- Holds one end of a miniature ball rail upright beside a drawer's floor. Each drawer has four.
- Datum: the centre of a slot in the drawer's floor, at the sheet's top face. The sheet is 2 mm thick, and an M4 screw comes up through the slot.
- The rail's back face is vertical, 6 mm outboard of the datum. The rail is 9 mm high, centred 20 mm above the sheet, and held by an M3 screw from outboard at that height.
- Room: a guard plate 7.5 mm inboard of the datum, and another edge 32 mm above the sheet.
- Load: 20 N in any direction at the rail, from a hand on the open drawer.
- Wiped with 70 % ethanol; spills possible.
- Yearly need: 4,000.

The rail needs a flat upright face 6 mm from the screw's axis. A 12 mm square bar gives exactly that with the M4 thread on its centre line, so no face needs milling. It is 6061-T6, sawn to 25 mm, drilled, tapped and anodised against spills.

The rail's upper edge is at 20 + 4.5 = 24.5 mm, so a 25 mm post backs its full height.

The M4 thread is 9 mm deep from the bottom, and its drill stops at about 11 mm. The M3 thread crosses at 20 mm and goes right through the bar. More than 7 mm of solid metal stays between the two holes. The inboard face lies 6 mm from the axis, which leaves 1.5 mm to the guard.

The part in FreeCAD (millimetres):

```python
"""Rail post."""

import FreeCAD as App
import Part
from FreeCAD import Vector

RAIL_Z = 163
TRAY_Z = 141
TRAY_T = 2
BAR = 12
RAIL_POST_H = 25
TRAY_TOP = TRAY_Z + TRAY_T
END_TAP = 9
PITCH = {3: 0.5, 4: 0.7, 5: 0.8, 6: 1}


def tap(d, face, depth):
    """Blind threads from a face, drilled three pitches deeper; a negative depth goes up."""
    start, direction = Vector(0, 0, face), Vector(0, 0, -depth)
    thread = Part.makeCylinder(d / 2, abs(depth), start, direction)
    drill = Part.makeCylinder((d - PITCH[d]) / 2, abs(depth) + 3 * PITCH[d], start, direction)
    return thread.fuse(drill)


post = Part.makeBox(BAR, BAR, RAIL_POST_H, Vector(-BAR / 2, -BAR / 2, 0))
post = post.cut(tap(4, 0, -END_TAP))
post = post.cut(Part.makeCylinder(3 / 2, BAR, Vector(-BAR / 2, 0, RAIL_Z - TRAY_TOP), Vector(1, 0, 0)))

result = post.removeSplitter()
Part.show(result)
```
